This table carries the work of a wire-cut spark-erosion machine. Datum: middle of its underside; y is the travel, front negative.
- Work: 450 kg, on two feet at y ±355. A stalled feed pushes 9.6 kN along y.
- Clamping face: at least 450 x 650, for 14 mm T-slot clamps.
- Four size 25 rail blocks at x ±222, y ±150, each with M6 threads on 35 x 35.
- Feed screw at x 0, 16 up. Its bearing pair, 47 across and 28 long, starts 4 behind a face at y -515, where four M6 screws (±20, ±31 about the axis) hold a gear case. The case's motor, 56.4 square and 76 long, stands behind that face, its axis at x 60, 16 up. A tail plate, 144 x 64, closes the back.
- A fixed nut bracket, 76 wide and reaching 46 up, passes underneath.
- Emulsion, 6 l/min, leaves by a G1 pipe at the back: x -112, 40 up.
- A splash tray seals on the rim, 578 x 870, 101 up.
- 60 a year.

GJL-300 is cast round a foam pattern, so the ribbed underside needs neither core boxes nor draft; that suits 60 a year. The casting is stress-relieved and milled.

- **Stiffness:** each foot puts 2,207 N at 205 mm beyond the blocks, 452 N m. A deck on 14 mm ribs carries it, and the iron is solid for 92 mm over each block.
- **Face:** 500 x 750 mm, with three T-slots 150 mm apart. The block screws go in from above through counterbores 35 mm deep, so the table can be bolted down in place.
- **Gutter:** it rings the face, 22 mm wide at the sides and 33 at the ends. Its floor lies 28 mm below the face and drops into the G1 port.
- **Screw:** a nose reaches 80 mm beyond the front end to hold the bearings. Behind it a tunnel 96 mm wide and 50 high clears the nut bracket by 10 mm at each side and 4 above.

The part in CadQuery (millimetres):

```python
"""Table. It is lifted by eye bolts in its T-slots."""

import cadquery as cq

UP, DOWN = (0, 0, 1), (0, 0, -1)
RIGHT, LEFT = (1, 0, 0), (-1, 0, 0)
BACK, FRONT = (0, 1, 0), (0, -1, 0)
BOTH = (-1, 1)
SHEET = 1.52  # 16 gauge, bent at a radius of one thickness
CAST_FILLET = 6
LEAD_IN = 0.5  # chamfer at the mouth of a seat
PITCH = {4: 0.7, 5: 0.8, 6: 1, 8: 1.25}

# x and y from the table's middle, z the machine's
TABLE_HALF, TABLE_Z = (289, 435), (672, 773)
FACE_HALF, FACE_Z = (250, 375), 780  # the clamping face
GUTTER_HALF, GUTTER_Z, TABLE_CEILING = (272, 408), 752, 738
Y_RAIL_X = 222
BLOCK_REACH = 150  # from a slide's middle to its blocks
BLOCK_TAPS = 35
BLOCK_GRIP = 73
Y_SCREW_Z = 688
Y_NOSE = 80
NOSE_X, NOSE_HALF, NOSE_ROOT = (-40, 30), 40, 20
NOSE_BORE = 40
BEARING_D = 47
FEED_SHOULDER = -32
TUNNEL_HALF, TUNNEL_TOP = 48, 34
TAIL_HALF = 72
TAIL_T = 19
TABLE_SLOTS = (-150, 0, 150)
TABLE_SLOT = (14, 23, 9, 23)  # T-slot 14: throat, head, room, floor
DRAIN_X, DRAIN_Z, SUMP_D, SUMP_Y = -112, 712, 25, (FACE_HALF[1] + GUTTER_HALF[1]) / 2
DRAIN_BORE, DRAIN_THREAD = (30.5, TABLE_HALF[1] - SUMP_Y + 14), 20
G_1 = 33.25
WORK_GLAND_X, WORK_GLAND_D = 212, 12  # the pulse lead comes up through the gutter
OIL_CROSSING, OIL_WINDOW = 90, (30, 40)  # where tubes cross a slide's tunnel; the window over it
CLIP_BAND = 1.2
CLIP_EYE = 8.2  # from a clip's screw to its eye


def span(half, middle=0):
    return middle - half, middle + half


def mirrored(*bands):
    return [tuple(sorted((side * a, side * b))) for a, b in bands for side in BOTH]


def block(xs, ys, zs, r=0, along="Z"):
    """A block between limits, its edges along one axis rounded by r."""
    body = (
        cq.Workplane("XY")
        .box(xs[1] - xs[0], ys[1] - ys[0], zs[1] - zs[0], centered=False)
        .translate((xs[0], ys[0], zs[0]))
    )
    return body.edges("|" + along).fillet(r) if r else body


def cells(rooms, zs, r):
    """The rooms between a casting's ribs, each (xs, ys), filleted to the deck above."""
    return cq.Compound.makeCompound(
        [block(xs, ys, zs, r).faces(">Z").edges().fillet(CAST_FILLET).val() for xs, ys in rooms]
    )


def stepped_hole(places, way, *steps):
    """What a drill and a counterbore or tap take away, in steps of (diameter, from z, to z)."""
    line = [(d / 2, z) for d, *zs in steps for z in zs]
    hole = (
        cq.Workplane("XZ")
        .polyline([(0, line[0][1]), *line, (0, line[-1][1])])
        .close()
        .revolve(360, (0, 0, 0), (0, 1, 0))
        .val()
    )
    return cq.Compound.makeCompound([hole.moved(cq.Plane(origin=p, normal=way).location) for p in places])


def tap(places, way, d, reach):
    """Blind tapped holes, tapped 1.5 pitches past the screw's tip and drilled 2 more."""
    pitch = PITCH[d]
    depth = reach + 1.5 * pitch
    return stepped_hole(places, way, (d, 0, depth), (round(d - pitch + 0.01, 1), depth, depth + 2 * pitch))


(hx, hy), (low, top) = TABLE_HALF, TABLE_Z
nose_y = -hy - Y_NOSE
root_y = -hy + NOSE_ROOT

# casting
table = (
    block(span(hx), span(hy), TABLE_Z)
    .cut(block(span(GUTTER_HALF[0]), span(GUTTER_HALF[1]), (GUTTER_Z, top), 12))
    .union(block(span(FACE_HALF[0]), span(FACE_HALF[1]), (GUTTER_Z, FACE_Z)))
)
rows = mirrored((7, 120), (134, 246), (260, 362))
rooms = [(xs, ys) for xs in [span(TUNNEL_HALF - 8), *mirrored((62, 182))] for ys in rows]
rooms += [(xs, ys) for xs in mirrored((196, hx - 18)) for ys in [span(104), *mirrored((196, hy - 22))]]
table = table.cut(cells(rooms, (low, TABLE_CEILING), 12))

# the way for screw and nut, the recess for the tail plate, and the bearing nose
table = (
    table
    .cut(block(span(TUNNEL_HALF), (root_y, hy), (Y_SCREW_Z - NOSE_HALF, Y_SCREW_Z + TUNNEL_TOP), CAST_FILLET, "Y"))
    .cut(block(span(TAIL_HALF + 1), (hy - TAIL_T, hy), (Y_SCREW_Z - NOSE_HALF, Y_SCREW_Z + TUNNEL_TOP + 1), 8, "Y"))
    .union(block(NOSE_X, (nose_y, root_y), span(NOSE_HALF, Y_SCREW_Z), CAST_FILLET, "Y"))
)
for y in span(OIL_CROSSING):
    table = table.cut(
        block(span(72), span(OIL_WINDOW[0] / 2, y), (TABLE_CEILING - OIL_WINDOW[1], TABLE_CEILING), CAST_FILLET, "X")
    )

# T-slots
throat, head, room, floor = TABLE_SLOT
half = [
    (throat / 2, FACE_Z),
    (throat / 2, FACE_Z - floor + room),
    (head / 2, FACE_Z - floor + room),
    (head / 2, FACE_Z - floor),
]
tee_slot = half + [(-u, v) for u, v in reversed(half)]
for x in TABLE_SLOTS:
    table = table.cut(
        cq.Workplane("XZ", origin=(x, 0, 0)).polyline(tee_slot).close().extrude(FACE_HALF[1], both=True)
    )

# drain and gland
table = (
    table
    .cut(stepped_hole([(DRAIN_X, SUMP_Y, GUTTER_Z)], DOWN, (SUMP_D, 0, GUTTER_Z - DRAIN_Z)))
    .cut(stepped_hole(
        [(DRAIN_X, hy, DRAIN_Z)], FRONT,
        (G_1, 0, DRAIN_THREAD),  # G1 port
        (DRAIN_BORE[0], DRAIN_THREAD, DRAIN_BORE[1]),
    ))
    .cut(stepped_hole([(WORK_GLAND_X, SUMP_Y, GUTTER_Z)], DOWN, (WORK_GLAND_D, 0, GUTTER_Z - TABLE_CEILING)))
)

# bearing seat, with its lead-in, and the bore behind it
table = table.cut(
    cq.Workplane("XY", origin=(0, nose_y, Y_SCREW_Z))
    .polyline([
        (0, 0),
        (BEARING_D / 2 + LEAD_IN, 0),
        (BEARING_D / 2, LEAD_IN),
        (BEARING_D / 2, -FEED_SHOULDER),
        (NOSE_BORE / 2, -FEED_SHOULDER),
        (NOSE_BORE / 2, Y_NOSE + NOSE_ROOT),
        (0, Y_NOSE + NOSE_ROOT),
    ])
    .close()
    .revolve(360, (0, 0, 0), (0, 1, 0))
)

# clearance holes for the screws of the guide blocks
block_seats = [
    (x, y, low + BLOCK_GRIP)
    for i in BOTH for x in span(BLOCK_TAPS / 2, i * Y_RAIL_X)
    for j in BOTH for y in span(BLOCK_TAPS / 2, j * BLOCK_REACH)
]
table = table.cut(
    stepped_hole(block_seats, DOWN, (11, low + BLOCK_GRIP - FACE_Z, 0), (6.6, 0, BLOCK_GRIP))
)

# gear case and tail plate
table = table.cut(tap([(i * 20, nose_y, Y_SCREW_Z + j * 31) for i in BOTH for j in BOTH], BACK, 6, 16 - 4))
table = table.cut(tap([(side * 60, hy - TAIL_T, Y_SCREW_Z + 18) for side in BOTH], FRONT, 8, 20 - 7))

# way covers
cover_gap, cover_half = 172, hx + SHEET
for side, way in ((-1, BACK), (1, FRONT)):
    places = [(i * x, side * hy, top - 22) for i in BOTH for x in (cover_gap + 30, cover_half - 30)]
    table = table.cut(tap(places, way, 6, 12 - SHEET))

# skirts
for side, way in ((-1, RIGHT), (1, LEFT)):
    places = [(side * hx, y, 741 - 13) for y in (20 - hy, 0, hy - 20)]
    table = table.cut(tap(places, way, 5, 10 - SHEET))

# tray, on spacers of 2
tray_places = [(x, y, top) for x in span(hx - 8) for y in range(-390, 391, 130)]
tray_places += [(0, y, top) for y in span(GUTTER_HALF[1] + 10)]
table = table.cut(tap(tray_places, DOWN, 4, 12 - SHEET - 2))

# clips
clip_places = [(72, 127, low), (110, -127, low), (160, -410, low)]
clip_places += [
    (189, 10 + CLIP_EYE, low),
    (268 - CLIP_EYE, 150, low),
    (245 - CLIP_EYE, 290, TABLE_CEILING),
    (-90 + CLIP_EYE, 127, low),
]
clip_places += [(x, y + CLIP_EYE, TABLE_CEILING) for x in span(80) for y in span(OIL_CROSSING)]
table = table.cut(tap(clip_places, UP, 4, 8 - 2 * CLIP_BAND))

# oil distributor
table = table.cut(tap([(33 - Y_RAIL_X, y, low) for y in span(30)], UP, 4, 20 - 14))

# limit dogs
dog_places = [(9.5 - 63.5, y, low) for u in span(290, 40) for y in span(8, u)]
table = table.cut(tap(dog_places, UP, 4, 8 - SHEET))

# the piece's own origin lies in the middle of its underside
result = table.translate((0, 0, -low))
```
